- Lines the hollow centre of a robot's turning column: cables inside, gear oil outside.
- Heights are from the underside of the base's deck, upward.
- Foot: stands in a steel ring with a 120.1 mm bore, from −10 to +6 mm, and must be joined to it oil-tight.
- Seal: a 120 × 140 × 12 lip seal in the column runs on the tube from 238 to 250 mm, at up to 105°/s.
- Round it, a gear sleeve with a 124 mm bore turns at about 620 rpm and must not touch.
- The column's top face is at 260 mm; nothing may stand above it.
- Cables: a bundle of about 56 mm, which twists by up to 185° each way and must not chafe at the ends.
- No load beyond its own weight and the seal's drag.
- 400 a year.

Seal and ring both want 120 mm outside, so one plain diameter serves the whole length and leaves 2 mm to the spinning sleeve. The tube runs from −10 to 258 mm. That is 8 mm past the seal and 2 mm below the column's top.

The bore is 106 mm, almost twice the bundle, so the cables can twist freely. The remaining 7 mm wall is stiff enough to turn true and to weld without much distortion.

It is turned from S355 tube, which welds readily. Turning leaves a fine spiral that can carry oil past the lip, so the lip's track, from 235 to 253 mm, is then plunge-ground to Ra 0.2 to 0.8 µm. Both bore ends have 2 mm chamfers for the cables' sake. Outside, the foot has a 1 mm chamfer as a groove for the weld to the ring, and the top a longer one toward the seal, 2.8 mm deep and 5 mm long, about 30°. The tube comes from below, against the lip, which may fold or be cut if the end is too wide. A lip for 120 mm wants 114.5 mm or less there: a 2 mm chamfer would leave 116 mm, and this one leaves 114.4 mm. Its edges are rounded to 1 mm after the grinding, which would sharpen them again; the full diameter still ends 2.7 mm past the seal. The model below doesn't show the ground track.

The part in OpenSCAD (millimetres):

```openscad
// Cable tube.

$fn = 180;

TUBE_SEAL_BORE = 120;
// reducer: hollow, size 320C, the largest that the base takes
REDUCER_1_LENGTH = 148;
REDUCER_1_SPIGOT = 30;
BASE_H = 320;
DECK_T = 30;
CABLE_TUBE_BORE = 106;
TUBE_FLANGE_T = 10;
COLUMN_Z = BASE_H + 5;
TABLE_H = 92;
HUB_DROP = 20;
// brings the top down to 114.4, so that it enters the seal's lip without harm
TUBE_LEAD_DEPTH = 2.8;
TUBE_LEAD_L = 5;

DECK_Z = COLUMN_Z - HUB_DROP + REDUCER_1_SPIGOT - REDUCER_1_LENGTH;
TUBE_L = COLUMN_Z + TABLE_H - 2 - DECK_Z + DECK_T;

BORE_CHAMFER = 2;
FOOT_CHAMFER = 1;
LEAD_R = 1;  // rounds both ends of the lead

function arc(centre, r, from, to, steps = 12) =
    [for (i = [0:steps])
        let (a = from + (to - from) * i / steps)
        centre + r * [cos(a), sin(a)]];

// The (radius, height) outline of the tube.
module half_section() {
    inner = CABLE_TUBE_BORE / 2;
    outer = TUBE_SEAL_BORE / 2;
    lead_a = atan(TUBE_LEAD_DEPTH / TUBE_LEAD_L);

    polygon(concat(
        [[inner + BORE_CHAMFER, -TUBE_FLANGE_T],
         [outer - FOOT_CHAMFER, -TUBE_FLANGE_T],
         [outer, -TUBE_FLANGE_T + FOOT_CHAMFER]],
        arc([outer - LEAD_R,
             TUBE_L - TUBE_LEAD_L - LEAD_R * tan(lead_a / 2)],
            LEAD_R, 0, lead_a),
        arc([outer - TUBE_LEAD_DEPTH - LEAD_R * tan((90 - lead_a) / 2),
             TUBE_L - LEAD_R],
            LEAD_R, lead_a, 90),
        [[inner + BORE_CHAMFER, TUBE_L],
         [inner, TUBE_L - BORE_CHAMFER],
         [inner, -TUBE_FLANGE_T + BORE_CHAMFER]]
    ));
}

rotate_extrude()
    half_section();
```
